One opening in a robot's upper arm still needs a lid. The opening is round, 72 mm in diameter, in a flat face that looks down toward the shoulder joint. The face itself is 110 mm across.

Measure from the shoulder's pitch axis: the face is 105 mm above it, and the opening's centre is 12 mm along it, counted from the axis of the roll joint at the upper arm's far end, away from the face where the arm is screwed to the shoulder joint. The shoulder turns underneath, and at the ends of its travel comes up to 92 mm above that axis. The lid has to go in sideways through this gap, with the arm already built, and must then centre itself.

It keeps spray mist out and shows as a coloured disc. No load, and nobody needs to open it in service. 50 a year.

The lid is a plain disc with a locating ring. I print it in PA12 and paint it, since 50 a year don't repay a mould.

The disc is 108 mm in diameter, 1 mm inside the face's edge all round, and 5 mm thick. Its underside ends 100 mm above the axis, 8 mm clear of the turning shoulder. A 2.5 mm chamfer softens the visible edge.

The ring, 70 mm outside and 65 mm inside, stands 2 mm up into the 72 mm opening and centres the disc within 1 mm. It is kept that low so that the lid can slide in sideways and needs only a short lift at the end.

As it stays closed, it is bonded: the flat land between 72 and 108 mm gives about 5,100 mm² for adhesive and seals at the same time. Inside that land the disc is recessed to 2.5 mm.

The model, in FreeCAD:

```python
"""Bulb cap."""

import FreeCAD as App
import Part
from FreeCAD import Vector

BULB_CAP_X, BULB_CAP_Z, BULB_CAP_D, BULB_CAP_T, BULB_OPENING = 12, 105, 108, 5, 72


def barrel(d, z0, z1, at=(0, 0)):
    return Part.makeCylinder(d / 2, z1 - z0, Vector(*at, z0))


def make_ring(bore, outside, z0, z1):
    """A plain ring, from z0 to z1."""
    return barrel(outside, z0, z1).cut(barrel(bore, z0, z1))


z = BULB_CAP_Z
part = barrel(BULB_CAP_D, z - BULB_CAP_T, z, at=(BULB_CAP_X, 0))
part = part.makeChamfer(2.5, [e for e in part.Edges if e.BoundBox.ZMax < z - BULB_CAP_T + 0.1])
part = part.cut(barrel(BULB_OPENING, z - 2.5, z, at=(BULB_CAP_X, 0)))
ring = make_ring(BULB_OPENING - 7, BULB_OPENING - 2, z - 2.5, z + 2)
part = part.fuse(ring.translated(Vector(BULB_CAP_X, 0, 0))).removeSplitter()

result = part
Part.show(result)
```
